This is the fixed foot of a large robot arm; everything above it swings. 300 a year, in oil mist. Datum: swing axis at the sole, x forward, z up.

Below: a pedestal with M24 threads at (370, ±265), (265, ±370), (−505, ±375), (−505, ±270) and 20 mm guide pins at (60, ±400).

Above, at z 205: a reducer's carrier, spigot 366, with fifteen M16 on radius 150, five at 12° pitch about 0°, 120° and 240°. It brings 38 kN m of tilting and 12 kN m of swing torque. A cable sleeve of 100 stands on the axis. Oil leaves at (0, −74).

Cables enter through a 324 by 138 panel at x −690, centred at z 76. Six M6 hold it, at y 0 and ±148, z 18 and 134. The pedestal ends at x −580; behind it a sheet cover closes the duct from below, on M6 at (−672, ±171) and (−598, ±171). From the duct's roof hang an earth lug on M6 at (−620, −115) and a cable clip on M8 at (−470, 36). A 6 mm mastering gauge enters the duct's top at (−360, 50).

A stop pin of 50 rocks 22° each way on a 20 mm dowel at radius 304, −52.5°, z 100. In a crash it is pushed with 150 kN.

The foot has to carry tilting moment from a ring of bolts out to eight widely spaced ones, and let cables pass from the rear to the middle. That calls for a hollow body, so I choose ductile iron, sand cast on cores.

The foot's roof is 42 thick, with solid columns of 54 under the M24 bolts, so that their clamping force goes straight to the pedestal. A conical neck rises to the reducer. Its top is 35 thick at the M16 screws, which pass 15 × 103 kN × 0.15 × 0.15 m = 35 kN m by friction against 12. The carrier's seat is bored, 6 deep.

A duct runs from the panel's window to the cable way. The drain is an M20 × 1.5 thread through the neck's top.

The stop pin stands in a post cast on the foot. Its pocket has ends slanted at 22°, against which the pin leans, so the casting takes the crash and not the dowel alone.

The part in CadQuery (millimetres):

```python
"""Base."""

import math
import cadquery as cq

STOCK = 4  # machining allowance of the castings
DRAFT = 2
TIGHT = 0.02  # interference of the stop axle
PITCH = {6: 1, 8: 1.25}
CLEAR = {16: 17.5, 24: 25}
SYNC, SYNC_DEPTH = 6, 8  # a reamed hole each side of every axis; the mastering gauge enters both only in the calibration pose
CENTRE = (0, 0)


def polar(r, angle, about=CENTRE):
    return (about[0] + r * math.cos(math.radians(angle)), about[1] + r * math.sin(math.radians(angle)))


def paired(*points):
    """The points and their mirror images, in order round an outline."""
    return [*points, *((p[0], -p[1], *p[2:]) for p in reversed(points) if p[1])]


def grid(us, vs):
    return [(u, v) for u in us for v in vs]


def oblong(u0, u1, v0, v1, r):
    return [(u0, v0, r), (u1, v0, r), (u1, v1, r), (u0, v1, r)]


# Swing reducer
CARRIER_R, CARRIER_BOLT_R, CARRIER_BOLT_ANGLES = 183, 150, (-24, -12, 0, 12, 24)
CARRIER_HOLES = [polar(CARRIER_BOLT_R, post + a) for post in (0, 120, 240) for a in CARRIER_BOLT_ANGLES]

FOOT = paired((452, 290, 60), (300, 432, 60), (-560, 432, 50))
FOOT_HEIGHT, BASE_WALL, BASE_TOP, BASE_CEILING, BASE_REAR = 58, 42, 205, 170, -690
FOOT_BOLTS = paired((370, 265), (265, 370), (-505, 375), (-505, 270))
FOOT_DOWELS = paired((60, 400))
CLAMPING_HOLES = paired((395, 120), (150, 370), (-60, 370), (-505, 215))
FOOT_SEAT = FOOT_HEIGHT - 7
STOP_R = 304
STOP_ANGLE = -52.5
STOP_D = 50
STOP_PIVOT, STOP_AXLE, STOP_LEAN = 100, (20, 90), 22  # the pin rocks in a pocket of its post, so that the swing passes 180 both ways
STOP_POST = (52, 90)
STOP_POST_TOP = 160
SWING_SYNC, DUCT_TOP = (-360, 50), 152
DUCT_CEILING = 130
OIL_DRAIN = (0, -74)
EARTH_SCREW = (-620, -115)
DUCT_CLIP = (-470, 36)
DUCT_COVER_SCREWS = grid((-672, -598), (-171, 171))
PANEL_SCREWS = grid((-148, 0, 148), (18, 134))
BASE_HUMP, BASE_DUCT = (-440, -190, -424, 424), (BASE_REAR - 12, -100, -185, 185)


def at_level(z):
    return cq.Workplane("XY", origin=(0, 0, z))


def outline(corners, work):
    """A polygon of corners (u, v) or (u, v, radius)."""
    arcs = []
    for before, corner, after in zip(corners[-1:] + corners[:-1], corners, corners[1:] + corners[:1]):
        if len(corner) < 3 or not corner[2]:
            arcs.append([corner[:2]])
            continue
        at, r = cq.Vector(*corner[:2]), corner[2]
        a, b = (cq.Vector(*before[:2]) - at).normalized(), (cq.Vector(*after[:2]) - at).normalized()
        half = a.getAngle(b) / 2
        arc = (at + a * (r / math.tan(half)), at + (a + b).normalized() * (r / math.sin(half) - r), at + b * (r / math.tan(half)))
        arcs.append([(p.x, p.y) for p in arc])
    work = work.moveTo(*arcs[0][-1])
    for arc in arcs[1:] + arcs[:1]:
        work = work.lineTo(*arc[0])
        if len(arc) == 3:
            work = work.threePointArc(arc[1], arc[2])
    return work.close()


def spun(profile):
    """A profile of (radius, height) or (radius, height, fillet), revolved."""
    return outline(profile, cq.Workplane("XZ")).revolve(360, (0, 0, 0), (0, 1, 0))


def drill(work, points, *profile):
    """Tools of (radius, depth) that go in along the normal of the workplane."""
    bit = spun([(0, -0.3), (profile[0][0], -0.3), *profile]).val()
    return work.pushPoints(points).eachpoint(lambda at: bit.moved(at), True)


def stepped(work, points, d, depth, pilot, deep):
    return drill(work, points, (d / 2, depth), (pilot / 2, depth), (pilot / 2, deep), (0, deep + 0.182 * pilot))


def tapped(work, points, d, depth):
    return stepped(work, points, d, depth, round(d - PITCH[d] + 0.001, 1), depth + 2 * PITCH[d])


def jig_reamed(work, points, d, depth):
    """Reamed right down to the drill's point."""
    return drill(work, points, (d / 2, depth), (0, depth + 0.3 * (round(d) - 0.25)))


# The casting
top = BASE_TOP + 6 + STOCK
foot = outline(FOOT, at_level(-STOCK)).extrude(FOOT_HEIGHT + STOCK, taper=DRAFT).faces(">Z").edges().fillet(12)
neck = spun([(0, 40), (320, 40), (305, 62, 20), (216, 135, 70), (204, top), (179, top), (177, top - 6), (0, top - 6)])
hump = outline(oblong(*BASE_HUMP, 50), at_level(-STOCK)).extrude(136, taper=5).faces(">Z").edges().fillet(28)
duct = (
    outline(oblong(*BASE_DUCT, 0), at_level(-STOCK))
    .extrude(DUCT_TOP + STOCK, taper=3)
    .edges("|X and >Z")
    .fillet(16)
    .cut(cq.Workplane("YZ", origin=(BASE_REAR, 0, 0)).rect(500, 500).extrude(-50))
)
post = outline(
    oblong(STOP_R - STOP_POST[0], STOP_R + STOP_POST[0], -STOP_POST[1], STOP_POST[1], 30), at_level(40)
).extrude(STOP_POST_TOP - 40, taper=1.5)

# a belt round two circles joins the post to the neck
near, far = (200, 0), (STOP_R - 30, 0)
tangent = math.degrees(math.acos((22 - 32) / (far[0] - near[0])))
rib = (
    at_level(40)
    .moveTo(*polar(22, -tangent, near))
    .lineTo(*polar(32, -tangent, far))
    .threePointArc(polar(32, 0, far), polar(32, tangent, far))
    .lineTo(*polar(22, tangent, near))
    .threePointArc(polar(22, 180, near), polar(22, -tangent, near))
    .close()
    .extrude(STOP_POST_TOP - 50, taper=1.5)
)
base = (
    foot.union(neck)
    .union(hump)
    .union(duct)
    .union(post.rotate((0, 0, 0), (0, 0, 1), STOP_ANGLE))
    .union(rib.rotate((0, 0, 0), (0, 0, 1), STOP_ANGLE))
)

# The hollow under the base, with the cable way up the neck and the window for the sockets
w, below = BASE_WALL, -40
room = (
    outline(paired((422, 277, 40), (288, 402, 40), (-530, 402, 30)), at_level(below))
    .extrude(FOOT_HEIGHT - w - below)
    .cut(at_level(-STOCK).pushPoints(FOOT_BOLTS + FOOT_DOWELS).circle(54 / 2).extrude(FOOT_HEIGHT))
)
neck_room = spun([
    (0, below), (276, below), (276, 38), (184, 116, 40), (178, BASE_CEILING - STOCK, 8), (42, BASE_CEILING - STOCK),
    (42, BASE_TOP + STOCK), (39, BASE_TOP + 50), (0, BASE_TOP + 50),
])
hump_room = (
    outline(oblong(BASE_HUMP[0] + w, BASE_HUMP[1] - w, BASE_HUMP[2] + w, BASE_HUMP[3] - w, 35), at_level(below))
    .extrude(142, taper=4)
    .faces(">Z").edges().fillet(12)
)
duct_room = (
    outline(oblong(BASE_REAR + w, -110, -158, 158, 20), at_level(below))
    .extrude(DUCT_CEILING - below)
    .faces(">Z").edges().fillet(10)
)
window = outline(
    oblong(-137, 137, 34, 118, 12), cq.Workplane("YZ", origin=(BASE_REAR + w + 8, 0, 0))
).extrude(-(w + 58))
room = room.union(neck_room).union(hump_room).union(duct_room).union(window)
base = base.cut(room)


# The stop pin lies against one of the slanted ends of its pocket
def half(z):
    lean = math.radians(STOP_LEAN)
    return (z - STOP_PIVOT) * math.tan(lean) + STOP_D / 2 / math.cos(lean)


knee = STOP_PIVOT + 27
rows = [
    (STOP_PIVOT - 38, half(knee), 26),
    (knee, half(knee), 26),
    (STOP_POST_TOP, half(STOP_POST_TOP), 27),
    (STOP_POST_TOP + 50, half(STOP_POST_TOP) - 2, 25),
]
sections = [
    outline(oblong(STOP_R - across, STOP_R + across, -along, along, 8), at_level(z)).val()
    for z, along, across in rows
]
stop_pocket = cq.Workplane(obj=cq.Solid.makeLoft(sections, True))

# as if the post stood on +x
post_face = STOP_R + STOP_POST[0]
stop_axle = jig_reamed(
    cq.Workplane(cq.Plane((post_face, 0, STOP_PIVOT), (0, 1, 0), (-1, 0, 0))),
    [CENTRE], STOP_AXLE[0] - TIGHT, STOP_POST[0] + STOP_AXLE[1] / 2 + 3,
)
pocket_drain = cq.Workplane("YZ", origin=(post_face, 0, STOP_PIVOT - 32)).circle(9 / 2).extrude(-31)
for tool in (stop_pocket, stop_axle, pocket_drain):
    base = base.cut(tool.rotate((0, 0, 0), (0, 0, 1), STOP_ANGLE))

# sole
base = base.cut(cq.Workplane("XY").rect(1500, 1000).extrude(-(STOCK + 0.5)))

# seat of the carrier bolts and of the drain, right up to the cable way
base = base.cut(at_level(BASE_CEILING).circle(332 / 2).extrude(-(STOCK + 0.5)))

# sleeve seat, carrier seat and top of the neck
base = base.cut(spun([
    (0, BASE_TOP - 28), (50, BASE_TOP - 28), (50, BASE_TOP - 1), (51, BASE_TOP),
    (CARRIER_R, BASE_TOP), (CARRIER_R, BASE_TOP + 5), (CARRIER_R + 1, BASE_TOP + 6),
    (220, BASE_TOP + 6), (220, top + 0.5), (0, top + 0.5),
]))

# clamping holes, foot bolts and their washer seats, guide dowels
base = (
    base.cut(at_level(FOOT_HEIGHT + 0.3).pushPoints(CLAMPING_HOLES).circle(9 / 2).extrude(-(BASE_WALL + 1.3)))
    .cut(at_level(-0.3).pushPoints(FOOT_BOLTS).circle(CLEAR[24] / 2).extrude(FOOT_HEIGHT + 1.3))
    .cut(at_level(FOOT_SEAT).pushPoints(FOOT_BOLTS).circle(48 / 2).extrude(FOOT_HEIGHT - FOOT_SEAT + 0.3))
    .cut(stepped(at_level(0), FOOT_DOWELS, 20.03, 24, 19.75, 25))
)

# carrier bolts and oil drain
through = BASE_TOP - BASE_CEILING + 1.3
base = (
    base.cut(at_level(BASE_TOP + 0.3).pushPoints(CARRIER_HOLES).circle(CLEAR[16] / 2).extrude(-through))
    .cut(at_level(BASE_TOP + 0.3).pushPoints([OIL_DRAIN]).circle(20 / 2).extrude(-through))
)

# panel screws, duct cover screws, earth screw, clip screw and sync hole
base = (
    base.cut(tapped(cq.Workplane("YZ", origin=(BASE_REAR, 0, 0)), PANEL_SCREWS, 6, 15))
    .cut(tapped(at_level(0), DUCT_COVER_SCREWS, 6, 13))
    .cut(tapped(at_level(DUCT_CEILING), [EARTH_SCREW], 6, 14))
    .cut(tapped(at_level(DUCT_CEILING), [DUCT_CLIP], 8, 13))
    .cut(jig_reamed(cq.Workplane(cq.Plane((*SWING_SYNC, DUCT_TOP), (1, 0, 0), (0, 0, -1))), [CENTRE], SYNC, SYNC_DEPTH))
)

result = base
```
